Upper half of a camera quadcopter's hollow body and arms. It closes the arms against 6.7 N of lift at each motor. Datum: middle of the level joint with the lower half; nose to -y, z up.
- Outer surface and cover outlines: supplied as surface data.
- Lower half: 2.2 mm screws from below at (±113, ±103), (±97, ±86.5), (±47, ±23), (±13, -70), (±28.3, 62); bosses meet at z -1.6, -0.4, 1, 2.5, 4.
- Motors: 28 mm bells turn at (±131, ±131).
- Canopy: on a deck at z 19.1; 2.2 mm screws at (0, -27), (0, 42).
- Arm panels and nose band: 1.05 mm thick, bonded, 0.3 mm proud.
- Tail door: begins at y 80; its 12 mm tongue hooks an edge at y 72.
- GPS lead and barometer air pass the deck; the rear arms vent.
- Dew may enter under the canopy.
- 20,000 a year.

One moulding can cover body and arms, because everything is open toward the joint. It is PC-ABS, tough and easy to mould at this size, with a 1.8 mm wall.

- The panel recesses are 0.8 mm deep: 0.75 for the panel and 0.05 for glue. That leaves 1 mm of wall under them.
- Sixteen 4.4 mm bosses with 1.75 mm pilots take the screws, with 1.3 mm of plastic round each pilot.
- The motor openings are 29.7 mm at their narrowest, 0.85 mm a side round the turning bells.
- The deck carries on under the canopy and stiffens the body. A kerb 2.5 mm high surrounds the lead slot, the 6 mm breather and both screw holes, so water from the canopy's seam runs round them.
- The door's slot is 12.8 mm wide and runs on 7.5 mm ahead of the catching edge, which leaves room for a fingernail.
- Four 5 x 1.2 mm slots vent each rear arm.

CAD program (build123d, mm):

```python
"""Upper shell."""

import math
from functools import cache
from build123d import *

MOTOR = 131  # rotor axes from the middle, in x and in y
WALL = 1.8
DRAFT, PIN_DRAFT = 1.0, 0.6
POD_R, POD_TOP, POD_BOTTOM, POD_BORE, POD_BLEND = 19.2, 14, -16.3, 29.6, 6
BELLY = -30
BLUFF, ROUND, GABLED, FLARED, BOWL = (0.06, 0.7, 0.7), (0.08, 0.6, 0.58), (0.22, 0.5, 0.42), (0.25, 0.5, 0.4), (0.16, 0.7, 0.5)
ARM = [
    ((41, 60.5), (54, 13), (26, 36, 20.5), (23, 38, BELLY), GABLED, FLARED),
    ((50, 63), (63, 29), (45, 43, 17), (43, 45, -17), GABLED, FLARED),
    ((65, 72), (77, 48), (66, 57, 14), (65, 58, -11.3), GABLED, ROUND),
    ((80, 84), (92, 65), (85, 74, 12), (84, 75, -10.6), GABLED, ROUND),
    ((94, 97), (106, 81), (100, 88, 11), (99, 90, -11), GABLED, ROUND),
    ((106, 109.5), (119.5, 95), (112, 101, 10), (112, 103, -12), GABLED, ROUND),
    ((112.5, 119), (131, 106.5), (121, 111, 10), (121, 112, -14), GABLED, ROUND),
    ((114, 130), (141, 118), (127.5, 124, 11), (127.5, 124, -15), BLUFF, ROUND),
]
NOSE = [
    ((0, -84), (0, -76, 15.5), (0, -60, BELLY), ROUND, BOWL),
    ((16, -83), (12, -75.5, 15.5), (11, -60, BELLY), ROUND, BOWL),
    ((27, -80), (18.5, -73, 16.5), (19, -59, BELLY), ROUND, BOWL),
    ((32, -73), (21, -65, 18), (22, -55, BELLY), ROUND, BOWL),
    ((35.5, -65), (23.5, -51, 19.5), (23, -48, BELLY), ROUND, BOWL),
]
TAIL = [
    ((0, 99), (0, 60, 20.5), (0, 78, BELLY), BLUFF, BLUFF),
    ((17, 98), (9, 59.5, 20.5), (11, 77.5, BELLY), BLUFF, BLUFF),
    ((30, 92), (17, 57, 20.5), (20, 75, BELLY), BLUFF, BLUFF),
    ((34, 80), (21.5, 52, 20.5), (23, 66, BELLY), BLUFF, BLUFF),
    ((36, 67), (24, 45, 20.5), (23, 53, BELLY), ROUND, BOWL),
]
WAIST = ((52, 0), (27, 0, 21), (23, 0, BELLY), GABLED, FLARED)
CORNERS = [(-1, -1), (1, -1), (1, 1), (-1, 1)]
PODS = [Location((sx * MOTOR, sy * MOTOR), math.degrees(math.atan2(sy, sx))) for sx, sy in CORNERS]  # +x points outward
GAP = 0.15  # seam round every cover
GATE_POCKET = (6, 0.6)  # width and depth; room for the vestige of the canopy's gate
COCKPIT = [(0, -78.5), (14, -78), (21.5, -74.5), (24, -62), (26.5, -47), (29.3, -12), (29.3, 15), (27, 43), (20, 59), (0, 63)]
DECK, DECK_BREAK, DECK_NOSE = 19.1, -30, (-84, 12)  # the deck is level behind the break and falls to the nose
CANOPY_SCREWS = [(0, -27), (0, 42)]
KERB, KERB_AT, KERB_CORNER, KERB_WALL = (44, 78, 2.5), (0, 7.5), 14, 1.2  # keeps water from the canopy's seam off the deck's holes
RECESS = 0.8
FRONT_INLAY = [(42, -77), (29.6, -72), (32, -58), (33.6, -34), (62, -46), (76, -36), (121.5, -90), (100, -119)]
REAR_INLAY = [(76, 94), (84, 86.5), (108, 86.5), (116, 79), (139, 103), (132, 109.5), (109, 109.5), (101, 116)]
REAR_VENTS, REAR_VENT = [(104, 93), (109.5, 98.5), (107, 90), (112.5, 95.5)], (5, 1.2)  # through inlay and shell
BAND = [(-25.4, -90), (25.4, -90), (28.4, -47), (-28.4, -47)]
BAND_FOOT = 5.3
SMALL_PILOT = 1.75
SMALL_CLEAR = 2.5
SMALL_BOSS = 4.4
SHELL_SCREWS = [(sx * x, sy * y, z) for x, y, z in ((113, 103, -1.6), (97, 86.5, -0.4), (47, 23, 1)) for sx, sy in CORNERS] + [(sx * x, y, z) for x, y, z in ((13, -70, 2.5), (28.3, 62, 4)) for sx in (-1, 1)]
MOUTH = 80
LATCH = [(87.4, 14.2), (84.5, 17.2), (MOUTH, 19.1), (72, 20.3)]  # underside of the door's tongue, root to catch: y, z
LATCH_BACK = [(90.7, 14.2), (85.5, 18.4), (80.5, 20.6), (72, 21.8), (68, 22)]  # its back, 1.5 above, root to tip
LATCH_WIDTH = 12
NAIL_GAP = 3.5
LATCH_CATCH = LATCH[-1][0]
LATCH_TIP = LATCH_BACK[-1][0]
DECK_HOLE, DECK_HOLE_AT = (10, 5), (-9, 32)
BREATHER, BREATHERS = 6, {"deck": (0, -20), "belly": (0, -4)}  # vents for the barometer


def flip(point, sx, sy=1):
    return Vector(sx * point[0], sy * point[1], *point[2:])


def on_bezier(p, t):
    return p[0] * (1 - t) ** 3 + p[1] * 3 * t * (1 - t) ** 2 + p[2] * 3 * t * t * (1 - t) + p[3] * t**3


def arch(seam, top, shape, slope=Vector()):
    """The four poles of a section from the seam to the crown or keel; slope is that of the ridge it ends on."""
    lean, flank, crown = shape
    run = Vector(top.X - seam.X, top.Y - seam.Y)
    return [seam, seam + run * lean + Vector(0, 0, top.Z * flank), top - run * crown - Vector(0, 0, crown * run.dot(slope)), top]


def arm_arches(edge, side, sx, sy):
    """Sections of one flank of an arm, root first: edge 0 is the nose or tail side, 1 the waist side."""
    tops, out = [flip(row[2 if side > 0 else 3], sx, sy) for row in ARM], []
    for k, row in enumerate(ARM):
        way = tops[min(k + 1, len(ARM) - 1)] - tops[max(k - 1, 0)]
        slope = Vector(way.X, way.Y) * (way.Z / (way.X**2 + way.Y**2)) if k else Vector()
        out.append(arch(flip(row[edge], sx, sy), tops[k], row[4 if side > 0 else 5], slope))
    return out


def bays(side):
    """The sections of the four flanks, each from one pod to the next: nose, waist at +x, tail, waist at -x."""
    def across(rows, signs):
        return [arch(flip(r[0], s), flip(r[1 if side > 0 else 2], s), r[3 if side > 0 else 4]) for r, s in zip(rows, signs)]

    middles = [across(NOSE[:0:-1] + NOSE, [-1] * 4 + [1] * 5), across([WAIST], [1]), across(TAIL[:0:-1] + TAIL, [1] * 4 + [-1] * 5), across([WAIST], [-1])]
    return [arm_arches(k % 2, side, *CORNERS[k])[::-1] + middles[k] + arm_arches(k % 2, side, *CORNERS[(k + 1) % 4]) for k in range(4)]


def sunk(bay, depth, side):
    """The same sections, depth under the surface; each stays in its own upright plane."""
    out = []
    for k, p in enumerate(bay):
        before, after = bay[max(k - 1, 0)], bay[min(k + 1, len(bay) - 1)]
        inward, moves = Vector(p[3].X - p[0].X, p[3].Y - p[0].Y).normalized(), []
        for t in (0, 1 / 3, 2 / 3, 1):
            up = (on_bezier(p, t + 0.001) - on_bezier(p, t - 0.001)).normalized()
            normal = (on_bezier(after, t) - on_bezier(before, t)).cross(up).normalized()
            way = {0: inward, 1: Vector(0, 0, -side)}.get(t, inward * (up.Z * side) - Vector(0, 0, up.dot(inward) * side))
            level = t == 1 and len(ARM) - 1 <= k <= len(bay) - len(ARM)
            moves.append(way * (depth if level else depth / abs(way.dot(normal))))
        a, b, c, d = moves
        out.append([q + m for q, m in zip(p, (a, (a * -5 + b * 18 - c * 9 + d * 2) / 6, (a * 2 - b * 9 + c * 18 - d * 5) / 6, d))])
    return out


def faired(rows):
    """Pole nets of the patches that run smoothly through the rows."""
    last = len(rows) - 1
    ways = [[(b - a) / (6 if 0 < k < last else 3) for a, b in zip(rows[max(k - 1, 0)], rows[min(k + 1, last)])] for k in range(last + 1)]
    return [[list(rows[k]), [p + w for p, w in zip(rows[k], ways[k])], [p - w for p, w in zip(rows[k + 1], ways[k + 1])], list(rows[k + 1])] for k in range(last)]


def sewn(faces):
    solid = Solid(Shell(faces))
    return solid if solid.volume > 0 else Solid(solid.wrapped.Reversed())


@cache
def fairing(side, depth):
    """Fuselage and arms above (side 1) or below (-1) the seam, depth under the outer surface."""
    flanks, root = [sunk(bay, depth, side) for bay in bays(side)], len(ARM) - 1
    faces, seam, deck = [], [], []
    for bay, following in zip(flanks, flanks[1:] + flanks[:1]):
        for k in range(len(ARM)):
            bay[-1 - k][3] = following[k][3]
    for bay, following in zip(flanks, flanks[1:] + flanks[:1]):
        nets = faired(bay)
        for net, near, at, far in ((nets[root - 1], 2, 3, 0), (nets[root], 1, 0, 3), (nets[-root - 1], 2, 3, 0), (nets[-root], 1, 0, 3)):
            step = (net[far][3] - net[at][3]) / 3  # ridge and deck meet in a corner
            net[near][3] = net[at][3] + Vector(step.X, step.Y)
        faces += [Face.make_bezier_surface(net) for net in nets]
        tip = Edge.make_line(bay[-1][0], following[0][0])
        faces.append(Face(Wire([Edge.make_bezier(*bay[-1]), Edge.make_bezier(*following[0]), tip])))
        seam += [*(Edge.make_bezier(*(row[0] for row in net)) for net in nets), tip]
        deck += [[row[3] for row in net] for net in nets[root:-root]]
    if side > 0:
        hatch = [[Vector(p.X / 2, p.Y / 2, 26 - depth) for p in poles] for poles in deck]
        faces += [Face.make_bezier_surface([a, b]) for a, b in zip(deck, hatch)]
        deck = hatch
    return sewn([*faces, Face(Wire(seam)), Face(Wire([Edge.make_bezier(*poles) for poles in deck]))])


@cache
def pod(side, depth):
    r = POD_R - depth
    with BuildPart() as part:
        with BuildSketch(Plane.XZ) as profile:
            with BuildLine():
                if side > 0:
                    top = POD_TOP - depth
                    ThreePointArc((r, 0), (r - 0.65, top / 2), (r - 2, top))
                    Polyline((r - 2, top), (0, top), (0, 0), (r, 0))
                else:
                    low = POD_BOTTOM + depth
                    Bezier((r, 0), (r - 0.3, 0.78 * low), (0.72 * r, low), (3, low))
                    Polyline((3, low), (0, low), (0, 0), (r, 0))
            make_face()
            if side > 0:
                fillet(profile.vertices().group_by(Axis.Y)[-1].sort_by(Axis.X)[-1], max(2 - depth, 0.6))
        revolve(axis=Axis.Z)
    return part.part


@cache
def skin(side, depth=0.0):
    """Half of the whole airframe, its arms blended into the pods."""
    with BuildPart() as part:
        add(fairing(side, depth))
        with Locations(*PODS):
            add(pod(side, depth))
        if side < 0 or depth <= RECESS:
            curves = [(edge, edge @ 0.5) for edge in part.edges().filter_by(GeomType.BSPLINE)]
            fillet([edge for edge, p in curves if abs(p.Z) > 0.05 and math.hypot(abs(p.X) - MOTOR, abs(p.Y) - MOTOR) < POD_R - depth + 0.1], POD_BLEND + depth)
    return part.part


def post(x, y, foot, head, d, draft=DRAFT):
    """A drafted pin, d across at the height head, that widens toward the height foot."""
    plane = Plane((x, y, head), z_dir=(0, 0, foot - head))
    return Solid.make_cone(d / 2, d / 2 + abs(foot - head) * math.tan(math.radians(draft)), abs(foot - head), plane) if draft else Solid.make_cylinder(d / 2, abs(foot - head), plane)


def pilot(x, y, mouth, floor, d):
    """A cored hole for a thread-forming screw, d across halfway down."""
    return post(x, y, mouth, floor, d - abs(mouth - floor) * math.tan(math.radians(PIN_DRAFT)), PIN_DRAFT)


def bar(x, y, z, draft=0.0):
    """A block between pairs of coordinates; with draft it narrows from the first height to the second."""
    inset, (x0, x1), (y0, y1) = abs(z[1] - z[0]) * math.tan(math.radians(draft)), sorted(x), sorted(y)
    if not draft:
        return Solid.make_box(x1 - x0, y1 - y0, abs(z[1] - z[0]), Plane((x0, y0, min(z))))
    foot, head = ([(x0 + i, y0 + i, h), (x1 - i, y0 + i, h), (x1 - i, y1 - i, h), (x0 + i, y1 - i, h)] for i, h in ((0, z[0]), (inset, z[1])))
    return sewn([Face(Wire.make_polygon(side)) for side in (foot, head, *([foot[k - 1], foot[k], head[k], head[k - 1]] for k in range(4)))])


def prism(corners, foot, head, grow=0.0):
    """An upright prism over a polygon, grown all round."""
    with BuildPart() as part:
        with BuildSketch(Plane.XY.offset(foot)):
            with BuildLine():
                Polyline(*corners, close=True)
            make_face()
            if grow:
                offset(amount=grow, kind=Kind.INTERSECTION)
        extrude(amount=head - foot, dir=(0, 0, 1))
    return part.part


def above_deck(depth):
    with BuildPart() as part:
        with BuildSketch(Plane.YZ):
            with BuildLine():
                nose = (DECK_NOSE[0], DECK_NOSE[1] - depth)
                TangentArc((DECK_BREAK, DECK - depth), nose, tangent=(-1, 0))
                Polyline(nose, (-130, nose[1]), (-130, 80), (130, 80), (130, DECK - depth), (DECK_BREAK, DECK - depth))
            make_face()
        extrude(amount=80, both=True)
    return part.part


@cache
def cockpit(grow, depth):
    """The canopy's outline, grown all round, from depth under the deck upward."""
    outline = [Vector(p) for p in COCKPIT] + [flip(p, -1) for p in COCKPIT[-2:0:-1]]
    ways = [(outline[(k + 1) % len(outline)] - outline[k - 1]).normalized() for k in range(len(outline))]
    with BuildPart() as part:
        with BuildSketch():
            with BuildLine():
                Spline(*[p + Vector(w.Y, -w.X) * grow for p, w in zip(outline, ways)], periodic=True)
            make_face()
        extrude(amount=45, dir=(0, 0, 1))
        add(above_deck(depth), mode=Mode.INTERSECT)
    return part.part


def band_zone(grow):
    with BuildPart() as part:
        add(prism(BAND, 0, 30, grow))
        with BuildSketch(Plane.XZ):
            with BuildLine():
                Polyline((-25.4 - grow, BAND_FOOT - grow), (25.4 + grow, BAND_FOOT - grow), (31, 18), (31, 32), (-31, 32), (-31, 18), close=True)
            make_face()
            fillet(vertices().group_by(Axis.Y)[0], 4)
        extrude(amount=100, mode=Mode.INTERSECT)
    return part.part


def handed(corners, sx):
    return [(sx * x, y) for x, y in corners]


@cache
def upper_room(depth):
    with BuildPart() as room:
        add(skin(1, depth))
        add(cockpit(GAP + depth, depth), mode=Mode.SUBTRACT)
    return room.part


def rear_vents():
    with BuildPart() as vents:
        with BuildSketch():
            with Locations(*REAR_VENTS):
                SlotOverall(*REAR_VENT, rotation=45)
        extrude(amount=20)
    return vents.part


def canopy_gate_pocket():
    (width, depth), end = GATE_POCKET, COCKPIT[-1][1]
    return bar((-width / 2, width / 2), (end - 1, end + GAP + depth), (DECK, DECK + 3), -DRAFT)


def mirrored(piece, about=Plane.YZ):
    with BuildPart() as part:
        add(piece)
        mirror(about=about, mode=Mode.REPLACE)
    return part.part


with BuildPart() as room:
    add(upper_room(WALL))
    add([post(x, y, 24, z, SMALL_BOSS) for x, y, z in SHELL_SCREWS], mode=Mode.SUBTRACT)
with BuildPart() as recesses:
    add([prism(handed(outline, sx), -1, 25, GAP) for outline in (FRONT_INLAY, REAR_INLAY) for sx in (-1, 1)] + [band_zone(GAP)])
    add(skin(1, RECESS), mode=Mode.SUBTRACT)
with BuildPart() as openings:
    add([post(sx * MOTOR, sy * MOTOR, POD_TOP + 1, 8, POD_BORE) for sx, sy in CORNERS])
    add([pilot(x, y, z - 1, z + 8.4, SMALL_PILOT) for x, y, z in SHELL_SCREWS] + [post(x, y, 22, 15, SMALL_CLEAR, 0) for x, y in CANOPY_SCREWS] + [post(*BREATHERS["deck"], 22, 15, BREATHER, 0)])
    add([bar((-50, 50), (MOUTH, 110), (-5, 30)), bar((-LATCH_WIDTH / 2 - 0.4, LATCH_WIDTH / 2 + 0.4), (LATCH_TIP - NAIL_GAP, LATCH_CATCH), (15, 25))])
    with BuildSketch(Plane((*DECK_HOLE_AT, 15))):
        SlotOverall(*DECK_HOLE)
    extrude(amount=7)
    add([rear_vents(), mirrored(rear_vents()), canopy_gate_pocket()])
with BuildPart() as shell:
    add(skin(1))
    add(cockpit(GAP, 0), mode=Mode.SUBTRACT)
    add(recesses.part, mode=Mode.SUBTRACT)
    add(room.part, mode=Mode.SUBTRACT)
    add([post(x, y, 1, z, SMALL_BOSS) for x, y, z in SHELL_SCREWS if z < 0])
    with BuildSketch(Plane((*KERB_AT, DECK + KERB[2]))):
        RectangleRounded(*KERB[:2], KERB_CORNER)
        offset(amount=-KERB_WALL, mode=Mode.SUBTRACT)
    extrude(amount=-KERB[2] - 0.3)
    add(openings.part, mode=Mode.SUBTRACT)

result = shell.part
```
